The rear wheels of a pull-back toy car only follow the table, which lies 25 mm below the axle's centre. The axle is a cross made of two strips at right angles, each 8 mm wide and 3 mm thick. Strips and wheels alike are cut to within 0.1 mm. A builder pushes the wheel on by hand, without glue, up to a spacer; it must then stay there and turn with the axle. A hand pressing on the car can put 25 N on one wheel. The car stays indoors and dry. Make 2,000 a year.

The axle's height fixes the diameter at 50 mm. As the wheel drives nothing, it needs no grip on the table, so a plain disc without a tyre does the job. It is laser-cut from 3 mm MDF.

The fit on the axle needs care, because strip and hole may each be 0.1 mm off. The cross-shaped hole therefore has arms 8.2 mm tip to tip and 3.1 mm wide, whose walls clear the strips even at the tight end of both tolerances and can't wedge the board apart.

Only a small round rib at the end of each arm grips. Opposite ribs stand 7.7 mm apart, so they crush by 0.3 mm on an 8 mm strip, and by 0.1 to 0.5 mm over the tolerances. The wheel thus always holds, and can still be pushed on by hand.

The model, in build123d:

```python
"""Rear wheel."""

from build123d import *

BOARD = 3  # set to each batch of board as measured: every slot follows it
NIB_SUNK, NIB_R, NIB_WAY = 0.4, 1.5, 45  # recesses in the rim of a disc that turns in a bearing; this wheel has none
WHEEL_D = 50
CROSS = 8  # width of the two strips that make a cross shaft
CROSS_ROOM, ARM_ROOM = 0.2, 0.1  # a cross hole's walls clear a strip's width and thickness, even with both cut 0.1 tight
CROSS_GRIP, CROSS_RIB_R = 0.3, 1  # only its ribs grip: by 0.1 to 0.5 with hole and strip each cut within 0.1


def cross_hole(ribs=True):
    """The hole that keys a disc to two crossed strips. With ribs, it grips them by a crush rib at the end of each arm."""
    with BuildSketch() as hole:
        for turn in (0, 90):
            Rectangle(CROSS + CROSS_ROOM, BOARD + ARM_ROOM, rotation=turn)
        if ribs:
            with PolarLocations((CROSS - CROSS_GRIP) / 2 + CROSS_RIB_R, 4):
                Circle(CROSS_RIB_R, mode=Mode.SUBTRACT)
    return hole.sketch


diameter = WHEEL_D
holes = cross_hole()
journal = False

with BuildPart() as round_piece:
    with BuildSketch():
        Circle(diameter / 2)
        add(holes, mode=Mode.SUBTRACT)
        if journal:
            with PolarLocations(diameter / 2 - NIB_SUNK + NIB_R, 2, NIB_WAY):
                Circle(NIB_R, mode=Mode.SUBTRACT)
    extrude(amount=BOARD / 2, both=True)

result = round_piece.part
```
